A walking robot's electronics run on a 9 V block, which stands upright just inside the left side plate. Datum: the centre of a bolt pattern on the plate's inner face, x forward, y up, z inward.
- Pattern: four No. 2 screws on a 16.7 mm circle, at the top, bottom, front and back, round an 8 mm hole. Their tips reach z = 4.8, with nuts below that.
- Block: IEC 6LR61, from 46.5 × 24.5 × 15.5 to 48.5 × 26.5 × 17.5 mm, 46 g, clip on top. Every size must be held firmly.
- It is changed without tools, upward and forward.
- A hook-and-loop strap 12.5 mm wide and 1.2 mm thick is available.
- Behind, another part begins at x = -25.5 and ends at the top at y = 8.1.
- The robot may be carried at any angle, indoors.
- 200 a year.

The block varies by 2 mm each way, so a closed box would rattle or jam. I give it two fixed faces, a shelf below and a wall behind, and let the strap take up the rest. Both fold up from one foot under the screws' nuts: 1.6 mm 5052-H32, cut by laser, bent twice and anodised black. Where the bends would meet, a relief one sheet thick keeps the corner from tearing.

The wall's outside is at x = -24.5, 1 mm clear of the part behind. The strap is thicker than that gap, but runs at least 4 mm above that part. Shelf and wall serve a block that starts 6 mm from the plate, which clears the screws' tips by 1.2 mm. The largest block ends at x = 3.6, and the shelf runs to 5.

The wall rises to y = 30. Above the foot it is notched on both edges over 14 mm, so the strap sits in a waist and can't slide up or down. Front and top stay open for the change.

CAD program (OpenSCAD, mm):

```openscad
// Logic battery holder. For an upright 9 V block (IEC 6LR61). The foot lies on z = 0 about its hole pattern; +x is forward, +y up.

$fn = 96;
eps = 0.01;

SHEET = 1.6;
BEND_R = 1.6;                               // inside
BEND = BEND_R + SHEET;                      // from a face's outside to the end of its bend
WIDTH = 24.5;                               // half of it is the foot's reach above and ahead of the pattern's centre
BIG_HOLE = 8;
SMALL_HOLE = 2.3;
HOLE_CIRCLE = 16.7;
HOLE_R = HOLE_CIRCLE / 2;
AXIS_H = 14.7;                              // the shelf's top below the pattern's centre
L_REACH = AXIS_H + SHEET;
HIP_WEB_X = 85;
PACK_CELLS = 5;
CELL_D = 23;
BLOCK = [48.5, 26.5, 17.5];
PACK_L = PACK_CELLS * CELL_D;
STRAP_W = 12.5;
TRAY_T = 2;
STOP_X = -PACK_L / 2 - TRAY_T;
BLOCK_R = 2;
BLOCK_OUT = 6;                              // it stands clear of the screws' tips
HOLDER_BACK = HIP_WEB_X + STOP_X - 1;       // the wall's outside, 1 ahead of the part behind
SHELF_DROP = L_REACH;
SHELF_FRONT = 5;
HOLDER_TOP = 30;
WAIST_L = STRAP_W + 1.5;                    // the wall is notched for the strap

// The points of the arc that rounds corner b, between its neighbours a and c.
function corner_arc(a, b, c, radius) =
    let (
        u = (a - b) / norm(a - b),
        v = (c - b) / norm(c - b),
        half = acos(u * v) / 2,
        centre = b + (u + v) / norm(u + v) * radius / sin(half),
        start = b + u * radius / tan(half) - centre,
        from = atan2(start[1], start[0]),
        turn = (180 - 2 * half) * sign(v[0] * u[1] - v[1] * u[0]),
        steps = ceil($fn * abs(turn) / 360)
    )
    [for (i = [0 : steps]) centre + radius * [cos(from + turn * i / steps), sin(from + turn * i / steps)]];

function xy(corner) = [corner[0], corner[1]];

// A face through corners [x, y, radius].
module rounded_polygon(corners) {
    n = len(corners);
    polygon([
        for (i = [0 : n - 1])
            let (c = corners[i])
            each c[2] > 0
                ? corner_arc(xy(corners[(i + n - 1) % n]), xy(c), xy(corners[(i + 1) % n]), c[2])
                : [xy(c)]
    ]);
}

// The plate's pattern: an 8 mm hole and four for 2-56 screws.
module hole_pattern(centre = BIG_HOLE) {
    circle(d = centre);
    for (a = [0 : 90 : 270])
        rotate(a) translate([HOLE_R, 0]) circle(d = SMALL_HOLE);
}

// A quarter turn of the sheet; its outer faces run along +x and +y from the origin.
// Its ends reach eps into the flat sheet.
module bend_section(inside = BEND_R, outside = BEND) {
    intersection() {
        translate([outside, outside]) difference() {
            offset(r = outside) square(1);
            offset(r = inside) square(1);
        }
        square(outside + eps);
    }
}

WALL_ROOT = BEND - HOLDER_BACK;
SHELF_ROOT = BEND - SHELF_DROP;
WALL_LOW = SHELF_ROOT + SHEET;
SHELF_BACK = WALL_ROOT + SHEET;

module holder_foot_face() {
    half = WIDTH / 2;
    difference() {
        rounded_polygon([
            [SHELF_BACK, SHELF_ROOT, 0], [SHELF_FRONT, SHELF_ROOT, 0],
            [half, SHELF_ROOT + half - SHELF_FRONT, 4], [half, half, 8],
            [WALL_ROOT, half, 0], [WALL_ROOT, WALL_LOW, 0], [SHELF_BACK, WALL_LOW, 0.8]
        ]);
        hole_pattern();
    }
}

// x runs up, y away from the plate; the waist is as wide as the flat of the block's narrow side.
module holder_wall_face() {
    low = WIDTH / 2;
    high = WIDTH / 2 + WAIST_L;
    near = BLOCK_OUT;
    far = BLOCK_OUT + BLOCK[2];
    rounded_polygon([
        [WALL_LOW, BEND, 0], [low, BEND, 0],
        [low, near + BLOCK_R, 0.8], [high, near + BLOCK_R, 0.8], [high, near, 0.8],
        [HOLDER_TOP, near, 2], [HOLDER_TOP, far, 2],
        [high, far, 0.8], [high, far - BLOCK_R, 0.8],
        [low, far - BLOCK_R, 0.8], [low, far, 0.8], [WALL_LOW, far, 2]
    ]);
}

module holder_shelf_face() {
    far = BLOCK_OUT + BLOCK[2];
    rounded_polygon([
        [SHELF_BACK, BEND, 0], [SHELF_FRONT, BEND, 0],
        [SHELF_FRONT, far, 2], [SHELF_BACK, far, 2]
    ]);
}

module holder() {
    // foot
    linear_extrude(SHEET) holder_foot_face();

    // wall and its bend
    translate([-HOLDER_BACK, WIDTH / 2, 0]) rotate([90, 0, 0])
        linear_extrude(WIDTH / 2 - WALL_LOW) bend_section();
    translate([-HOLDER_BACK, 0, 0]) rotate([90, 0, 90])
        linear_extrude(SHEET) holder_wall_face();

    // shelf and its bend
    translate([SHELF_BACK, -SHELF_DROP, 0]) rotate([90, 0, 90])
        linear_extrude(SHELF_FRONT - SHELF_BACK) bend_section();
    translate([0, SHEET - SHELF_DROP, 0]) rotate([90, 0, 0])
        linear_extrude(SHEET) holder_shelf_face();
}

holder();
```
